This is the long member on one side of a welded frame that lifts a conveyor bed. Datum: x = 0 at the middle lift cylinder, y = 0 at the lane's middle, z = 0 at the rail's underside.

- Cylinder plates press up from below at x = -1200, 0 and 1200. In each, two M6 screws come up 65 mm either side of that x, at y = -355.
- Three M16 bed studs come down at x = -1220, -20 and 1150, y = -370, in threaded plates welded on the rail. Their lower ends stand at z = 26.
- Cross members, 45 mm high, butt against the rail at y = -310.
- With its 3 mm end caps the rail runs from x = -1345 to 1287.5.

Room: out to y = -390 and up to z = 60. Each stud presses with up to 1.8 kN. 40 a year, painted, indoors.

The studs land within 50 mm of the cylinders lengthwise, so the rail bends little: 1800 × 50 = 90 N·m. A 75 × 45 × 3 mm tube in S235 takes that with about 10 N/mm² at a stud hole. Its height matches the cross members, so they weld on flush.

It is sawn to 2626.5 mm, which leaves 3 mm at each end for the caps, and then drilled.

- **Underside:** six holes of 9 mm, slightly sunk, for M6 rivet nuts. A thread cut in the 3 mm wall would have only three turns. The sinking lets the nuts lie flush, so the cylinder plates sit flat.
- **Top:** three holes of 17 mm. The studs reach 19 mm into the tube, and these holes let them pass without touching.

The model, in FreeCAD:

```python
"""Near lift rail. The origin is on the tube's centre line, which lies at y = -347.5, z = 22.5 from the brief's datum; x is the same."""

import FreeCAD as App
import Part
from FreeCAD import Vector

PZ = Vector(0, 0, 1)
NZ = Vector(0, 0, -1)
SIDES = (-1, 1)  # either way along x from a cylinder
RIVET_NUT = {5: (7, 5.6, 9.8, 5.5), 6: (9, 7.2, 11.2, 6.5)}  # hole, bore of the neck, depth as set, thread
RIVET_HEAD = 0.5
TUBE = 75
FLAT_TUBE, FLAT_WALL = 45, 3  # height of the 75 x 45 tube
LEG_PITCH = 1250
BASE_W = 830
LEG_Y = (BASE_W - TUBE) / 2
BASE_END = LEG_PITCH + TUBE / 2
CAP_T = 3
LIFT_XS = (-1200, 0, 1200)
ROD_PLATE_HOLES = (130, 45)
LIFT_W, LIFT_TAIL = 770, -1345
LIFT_RAIL_Y = (LIFT_W - TUBE) / 2
STUD_XS = (-1220, -20, 1150)
STUD_HOLE = 17
BED_W = 700
FOOT_BAR_W = 40
FOOT_BAR_Y = (BED_W + FOOT_BAR_W) / 2


def drill(shape, d, depth, way, points):
    for p in points:
        shape = shape.cut(Part.makeCylinder(d / 2, depth, Vector(*p), way))
    return shape


def rounded_bar(w, h, r, start, end):
    """A bar along x, its four long edges rounded."""
    bar = Part.makeBox(end - start, w, h, Vector(start, -w / 2, -h / 2))
    long_edges = [e for e in bar.Edges if abs(e.Vertexes[0].X - e.Vertexes[1].X) > 1]
    return bar.makeFillet(r, long_edges)


def box_tube(w, h, wall, start, end, r=None):
    r = r or 2 * wall
    outside = rounded_bar(w, h, r, start, end)
    inside = rounded_bar(w - 2 * wall, h - 2 * wall, r - wall, start, end)
    return outside.cut(inside)


def rivet_holes(shape, m, way, points):
    """Through the flat tube's wall, sunk so that a rivet nut lies flush."""
    r = RIVET_NUT[m][0] / 2
    shape = drill(shape, 2 * r, FLAT_WALL, way, points)
    for p in points:
        shape = shape.cut(Part.makeCone(r + RIVET_HEAD, r, RIVET_HEAD, Vector(*p), way))
    return shape


rail = box_tube(TUBE, FLAT_TUBE, FLAT_WALL, LIFT_TAIL + CAP_T, BASE_END - CAP_T)
rail = rivet_holes(rail, 6, PZ, [(x + s * ROD_PLATE_HOLES[0] / 2, LIFT_RAIL_Y - LEG_Y + ROD_PLATE_HOLES[1] / 2, -FLAT_TUBE / 2) for x in LIFT_XS for s in SIDES])
rail = drill(rail, STUD_HOLE, FLAT_WALL, NZ, [(x, LIFT_RAIL_Y - FOOT_BAR_Y, FLAT_TUBE / 2) for x in STUD_XS])

result = rail
Part.show(result)
```
